Two 2 mm steel plates carry a switch's spring mechanism between them. This part ties them together 31.9 mm apart, for good, through a 5 mm hole in each. It also holds the mechanism in its case.

Datum: the part's axis and the middle between the plates. An M4 screw comes from the case, square to the axis at the middle, and reaches 8.5 mm into the part. The case has a shallow saddle for it to lie in, hollowed to 10 mm diameter, 22 long and 1.2 deep.

When a hand forces a blocked handle, one screw pulls with about 0.8 kN. A switch has two of these parts, and on one of them a rubber buffer, 20 mm wide, is glued to the middle of the body. If a buffer gives too far, a hardened steel link strikes the part's surface. Indoors; 3,000 a year.

The saddle sets a 10 mm round body, and its shoulders, 31.9 mm apart, set the plates' distance. Both ends step down to 4.9 mm, pass through the plates and are riveted over to 7.5 mm heads, 0.8 mm high. No nut can work loose.

An M4 thread runs right across the middle. That is also the weakest section: 800 N on a 31.9 mm span gives 6.4 N m, and with the hole taken out the stress is about 160 MPa. S355 yields at over twice that.

The body is case hardened against the link's blows, then ground to size. The hardening stops 1 mm short of each shoulder, because the ends must stay soft for riveting. Turning from both ends suits the stepped shape; the thread is drilled and tapped in a jig. Phosphate holds a film of oil; where the buffer is glued on, the oil is cleaned off first.

CAD program (build123d, mm):

```python
"""Frame stay. z runs along its axis from one plate's inner face; the middle between the plates lies at z = 15.95."""

import math
from functools import cache
from build123d import *

CHAMFER = 0.5
PLAY, SLIP = 0.2, 0.1  # clearances in moulded or cut holes, and in reamed, broached or keyed ones
LINK_T = 2
DRIVE_SPRING_D = 22.5
UPPER_LINK_LAYER = DRIVE_SPRING_D / 2 + 0.3
TOGGLE_LAYER = UPPER_LINK_LAYER + LINK_T + PLAY
FRAME_LAYER = TOGGLE_LAYER + LINK_T + PLAY
FRAME_T = 2
STAY_D = 10
STAY_SCREW = 4
RIVET_D, RIVET_HEAD, RIVET_HEAD_H = 5, 7.5, 0.8


def outline(corners, z=0):
    """A face through corners (x, y) or (x, y, radius), at level z."""
    points = [c[:2] for c in corners]
    if sum(a[0] * b[1] - b[0] * a[1] for a, b in zip(points, points[1:] + points[:1])) < 0:
        points.reverse()
    with BuildSketch(Plane.XY.offset(z)) as sketch:
        Polygon(*points, align=None)
        for x, y, radius in (c for c in corners if len(c) > 2 and c[2]):
            fillet(sketch.vertices().sort_by_distance((x, y, 0))[0], radius)
    return sketch.sketch


def cross_hole(d, x, z):
    with Locations(Location((x, 0, z), (90, 0, 0))):
        Hole(d / 2)


def revolved(profile):
    """A turned body about z through (diameter, z)."""
    revolve(Plane.XZ * outline([(0, profile[0][1]), *[(d / 2, z) for d, z in profile], (0, profile[-1][1])]), Axis.Z)


def land(d, z0, z1):
    """A length of a turned profile, with a lead-in at z0."""
    return [(d - 2 * CHAMFER, z0), (d, z0 + math.copysign(CHAMFER, z1 - z0)), (d, z1)]


def both_ends(half):
    """A turned profile from its first half."""
    return half[:-1] + [(d, 2 * half[-1][1] - z) for d, z in half[-2::-1]]


def rivet_end(headed):
    """The profile of an end that is riveted into a frame plate, whose inner face lies at z = 0."""
    d, head = RIVET_D - SLIP, -FRAME_T - RIVET_HEAD_H
    if headed:
        return [*land(RIVET_HEAD, head, -FRAME_T), (d, -FRAME_T), (d, 0)]
    return land(d, round(-FRAME_T - RIVET_HEAD_H * (RIVET_HEAD / RIVET_D) ** 2, 1), 0)


def stay_half(headed):
    return [*rivet_end(headed), (STAY_D, 0), (STAY_D, FRAME_LAYER)]


@cache
def make_frame_stay(headed=True):
    with BuildPart() as part:
        revolved(both_ends(stay_half(headed)))
        cross_hole(STAY_SCREW, 0, FRAME_LAYER)  # M4
    return part.part


result = make_frame_stay()
```
